A stirring magnet sticks up through an opening in the deck of a hotplate stirrer. Cover it so that spilled liquid cannot reach the motor below.

Datum: the deck's top surface, on the magnet's axis. The magnet is Ø64, turns at up to 1,500 rpm and reaches 9 mm above the deck. A collar round the opening is 3 mm high, Ø76 at its top and Ø77.8 where its foot radius meets the deck. A heat shield with a Ø82.2 hole surrounds the space at 5 mm up, and another, closed, lies at 12.6 mm. Neither may be touched. The field has to pass upward with little loss. The joint to the deck must be watertight for years beneath a plate at 340 °C. Make it for 5,000 units a year.

The cover lies in the magnet's field and under a hot plate, which excludes ordinary steel and most plastics. Thin 304 stainless is non-magnetic and conducts poorly, so it costs the spinning field little. One drawn cup has no seam to leak.

The sheet is 0.6 mm, and the cup is Ø79.2 outside and 11 mm high. Inside, Ø78 slips over the collar and just clears its foot radius. It stands on a 0.2 mm bed of silicone that runs round the collar and seals the joint.

The height is shared out between two gaps. The inner face is 1.6 mm above the magnet, and the top is 1.4 mm below the closed shield. At the side, 1.5 mm remains to the other shield's hole. After trimming, the cup is tumbled to take the burr off the edge.

The model, in CadQuery:

```python
"""Rotor hood, modelled upside down: its closed top lies on z = 0 and, when fitted, 11.2 mm above the deck."""

import cadquery as cq

HOOD_D = 79.2
HOOD_H = 11
SHEET = 0.6
BEND_R = 2.4


def cup(d, height, radius):
    """A round solid on z = 0 with a rounded bottom edge."""
    return cq.Workplane("XY").circle(d / 2).extrude(height).faces("<Z").edges().fillet(radius)


d = HOOD_D
height = HOOD_H
thickness = SHEET

result = cup(d, height, BEND_R + thickness).cut(
    cup(d - 2 * thickness, height, BEND_R).translate((0, 0, thickness))
)
```
